- Service cover under the ten-sided housing of a mains-powered therapy machine. It keeps fingers and dust away from the electronics.
- Datum: the housing's vertical axis.
- Inner wall faces: five at 104.5 mm from the axis (36°, 108°, 180°, 252°, 324°) and five at 107.6 mm (0°, 72°, 144°, 216°, 288°).
- It lies against a floor plate whose underside is 1.5 mm above the walls' lower edge, and should not stand below that edge.
- The floor plate has a window for the earth connection: it is open for at least 20 mm all round a point 75.3 mm from the axis at 100.7°.
- The floor plate has M4 threads at radius 97 mm, ±36°, and at radius 101.5 mm, ±72° and ±144°.
- It must be earthed by a lead with an M4 ring.
- It carries only its own weight and that lead. Indoors, near a wet-mopped floor.
- 150 a year, each opened several times in its life.

With nothing to carry, the cover can be as thin as its recess: 1.5 mm sheet lies flush with the housing's edge. Mild steel is chosen because an earth stud can be welded to it, and a coating protects it from the wet floor. It is a flat laser-cut blank without bends.

An M4 x 12 weld stud on the upper face holds the earth lead's ring between two nuts. Without it the ring cannot be fastened, and a loose mains wire could make the cover live. At x = -14, y = 74 mm it stands in the floor plate's window. It is welded on before the plate is painted, and its thread is kept free of paint.

The outline repeats the ten walls 0.5 mm inside them, which leaves room for the coating on both and lets the plate drop out once its screws are undone. Its corners are rounded to 5 mm.

Six holes of 4.5 mm match the threads. The 0.25 mm of play round each M4 screw takes up the error between a cut blank and a welded housing. The holes keep at least 3 mm of sheet to the edge.

The part in build123d (millimetres):

```python
"""Bottom plate. The service cover: it carries nothing but its earth lead."""

import math
from build123d import *

LEG_ANGLES = [180, 252, 324, 36, 108]
HUB_REACH = 107
HUB_HALF = 40
BASE_T = 2.5
BOTTOM_T = 1.5
COVER_SCREWS = [(97, 36), (101.5, 72), (101.5, 144)]  # radius and angle, on both sides
PLATE_EARTH_AT = (-14, 74)
UP = (Align.CENTER, Align.CENTER, Align.MIN)


def tan(angle):
    return math.tan(math.radians(angle))


def polar(r, angle, z=0):
    return Vector(r * math.cos(math.radians(angle)), r * math.sin(math.radians(angle)), z)


def outline(points, plane=Plane.XY):
    """A closed sketch through points (x, y) or (x, y, corner radius)."""
    with BuildSketch(plane) as sketch:
        Polygon(*[p[:2] for p in points], align=None)
        for p in points:
            if len(p) > 2:
                fillet(sketch.vertices().sort_by_distance((p[0], p[1], 0))[0], p[2])
    return sketch.sketch


def hub_corners(inset):
    half = HUB_HALF - inset * tan(18)
    return [polar(HUB_REACH - inset, a) + polar(side * half, a + 90) for a in LEG_ANGLES for side in (-1, 1)]


COVER_POINTS = [polar(r, side * a) for r, a in COVER_SCREWS for side in (-1, 1)]

with BuildPart() as plate:
    with BuildSketch():
        add(outline([(c.X, c.Y, 5) for c in hub_corners(BASE_T + 0.5)]))
        with Locations(*COVER_POINTS):
            Circle(2.25, mode=Mode.SUBTRACT)
    extrude(amount=BOTTOM_T)
    with Locations((*PLATE_EARTH_AT, BOTTOM_T)):  # weld stud M4 x 12 for the earth lead, its thread free of paint
        Cylinder(2.75, 0.8, align=UP)
        Cylinder(2, 12, align=UP)

result = plate.part
```
